We need the body of a fan-less servo motor: it grips the stator, carries away about 280 W and joins both end shields. Measure from its front end; it is 299.5 mm long.
- Stator stack: 122.22 mm outside, steel, from 51 to 246 mm. It must hold 38 Nm up to 115 °C.
- End shields: registers of 123 mm (front) and 121 mm (rear), 8 mm long with O-rings; eight M6 screws each on a 140 mm circle, 15° either side of the diagonals.
- Machine: four M10 screws on the diagonals of a 165 mm circle, just ahead of the front end, tightened from behind.
- Cable elbow on top: 53 mm square base centred at 267 mm, four M4 screws on a 43 mm square; leads rise at 275.5 mm through an 18 mm snap-in bushing; M4 earth screw at 257 mm.
- Rating plate on one side: two 2 mm studs, 71 mm apart.

Stay inside the 140 mm square flange. 3,000 a year.

The section is the same from end to end, so I extrude it in 6063-T6 and bore it. The stator seat is 122 mm. The stack's 0.22 mm of shrink loses about 0.13 at 115 °C and still grips. The bores step down 123, 122, 121, so the stack slides in from the front and stops on a 0.5 mm shoulder. One chucking keeps all three true.

The outside is 139 mm across. Corner channels 24 mm deep clear the M10 screws and leave 8.3 mm of wall over the seat, close to the 8.5 mm at the flats. Each flat has six grooves, 3.2 wide and 4 deep, which add about a third to the surface; in still air only part of that will count. They stay 28 mm off the centre line, so the elbow's base seals on plain metal.

The M6 threads are 20 mm deep. The M4 holes under the elbow's corners end blind. The lead hole is sunk 1.6 mm, which puts the bushing's collar below the flat.

The model, in build123d:

```python
"""Housing. z runs to the rear from its front end, and y is up.

Names that end in _AT are distances behind the flange's front face, which lies 15 mm (FLANGE_T) ahead of that end.
"""

from math import cos, radians, sin, tan
from build123d import *

PITCH = {2: 0.4, 3: 0.5, 4: 0.7, 5: 0.8, 6: 1, 8: 1.25, 16: 1}
DRILL_POINT = 140
RAMP, RAMP_L = 0.9, 2.5  # lead-ins of 20 degrees for the O-rings on the end shields' registers, ISO 3601-2
FLANGE_T = 15
TIE_PCD, TIE_ANGLES, TIE_M = 140, (30, 60, 120, 150, 210, 240, 300, 330), 6
REGISTER_D = 123
REAR_REGISTER_D = 121
HOUSING, HOUSING_L = 139, 299.5
FLAT, CHANNEL_R = 91, 12
GROOVES, GROOVE_W, GROOVE_DEPTH = (30, 36, 42), 3.2, 4
ENTRY_DEPTH = 45
TIE_TAP, LEAD_HOLE_D, LEAD_HOLE_AT, EARTH_AT = 20, 18, 290.5, 272
LEAD_SINK_D, LEAD_SINK = 21.2, 1.6  # the bushing lies below the flat, so the elbow seats facing any of four ways
PLATE_AT = 69
PLATE_UP = 4.5
STUD_D, STUD_L, STUD_SPAN = 2, 4, 71
STATOR_D = 122
STACK_L = 195
STACK_AT = 66
ELBOW_AT = 282
BASE_SCREWS = 43


def polar(r, angle):
    return r * cos(radians(angle)), r * sin(radians(angle))


def circle_of(pcd, angles):
    return [polar(pcd / 2, a) for a in angles]


def corners(w, h):
    return [(i * w / 2, j * h / 2) for i, j in ((1, 1), (-1, 1), (-1, -1), (1, -1))]


def slope(angle):
    return tan(radians(angle))


def face_down(z):
    return Plane(origin=(0, 0, z), x_dir=(1, 0, 0), z_dir=(0, 0, -1)).location


TIE_HOLES = circle_of(TIE_PCD, TIE_ANGLES)
BASE_HOLES = corners(BASE_SCREWS, BASE_SCREWS)
STUD_HOLES = [(STUD_SPAN / 2, 0), (-STUD_SPAN / 2, 0)]
BASE_TAP = 8.2
HOUSING_TOP = Plane(origin=(0, HOUSING / 2, -FLANGE_T), x_dir=(0, 0, 1), z_dir=(0, 1, 0))
HOUSING_SIDE = Plane(origin=(-HOUSING / 2, PLATE_UP, PLATE_AT - FLANGE_T), x_dir=(0, 0, 1), z_dir=(-1, 0, 0))


def section(points):
    """A half section of (radius, z) points, to revolve about z."""
    with BuildSketch(Plane.XZ) as sketch:
        Polygon(*points, align=None)
    return sketch.sketch


def drill_depth(m, thread):
    return thread + 3 * PITCH[m]


def point_of(d):
    return d / 2 / slope(DRILL_POINT / 2)


def blind_hole(d, depth):
    with BuildPart() as hole:
        revolve(section([(0, 0), (d / 2, 0), (d / 2, -depth), (0, -depth - point_of(d))]), Axis.Z)
    return hole.part


def tapped_hole(m, thread):
    core, depth = round(m - PITCH[m], 1), drill_depth(m, thread)
    with BuildPart() as hole:
        revolve(section([(0, 0), (m / 2, 0), (m / 2, -thread), (core / 2, -thread), (core / 2, -depth),
                         (0, -depth - point_of(core))]), Axis.Z)
    return hole.part


def frame_outline(grooved):
    """The housing's cross-shaped section, with or without its grooves."""
    with BuildSketch() as sketch:
        Rectangle(HOUSING, HOUSING)
        with Locations(*corners(HOUSING, HOUSING)):
            RectangleRounded(HOUSING - FLAT, HOUSING - FLAT, CHANNEL_R, mode=Mode.SUBTRACT)
        if grooved:
            with PolarLocations(HOUSING / 2, 4), Locations(*[(0, side * y) for y in GROOVES for side in (1, -1)]):
                Rectangle(2 * GROOVE_DEPTH, GROOVE_W, mode=Mode.SUBTRACT)
        chamfer([v for v in sketch.vertices() if max(abs(v.X), abs(v.Y)) > HOUSING / 2 - 0.01], 0.5)
    return sketch.sketch


def housing_bore():
    """(radius, z): front register, stator seat with its shoulder, rear register. They are bored in one chucking"""
    front, seat, rear, shoulder = REGISTER_D / 2, STATOR_D / 2, REAR_REGISTER_D / 2, STACK_AT + STACK_L - FLANGE_T
    return [(front + RAMP, 0), (front, RAMP_L), (front, ENTRY_DEPTH - 2), (seat, ENTRY_DEPTH), (seat, shoulder), (rear, shoulder),
            (rear, HOUSING_L - RAMP_L), (rear + RAMP, HOUSING_L)]


with BuildPart() as housing:
    extrude(frame_outline(grooved=True), HOUSING_L)
    revolve(section([(0, 0), *housing_bore(), (0, HOUSING_L)]), Axis.Z, mode=Mode.SUBTRACT)
    with Locations(face_down(0), Pos(0, 0, HOUSING_L)), Locations(*TIE_HOLES):
        add(tapped_hole(TIE_M, TIE_TAP), mode=Mode.SUBTRACT)
    with Locations(HOUSING_TOP):
        with Locations((ELBOW_AT, 0)), Locations(*BASE_HOLES):
            add(tapped_hole(4, BASE_TAP), mode=Mode.SUBTRACT)
        with Locations((LEAD_HOLE_AT, 0)):
            CounterBoreHole(LEAD_HOLE_D / 2, LEAD_SINK_D / 2, LEAD_SINK, 15)
        with Locations((EARTH_AT, 0)):
            Hole(4 / 2, 15)
    with Locations(HOUSING_SIDE), Locations(*STUD_HOLES):
        add(blind_hole(STUD_D, STUD_L + 1), mode=Mode.SUBTRACT)

result = housing.part
```
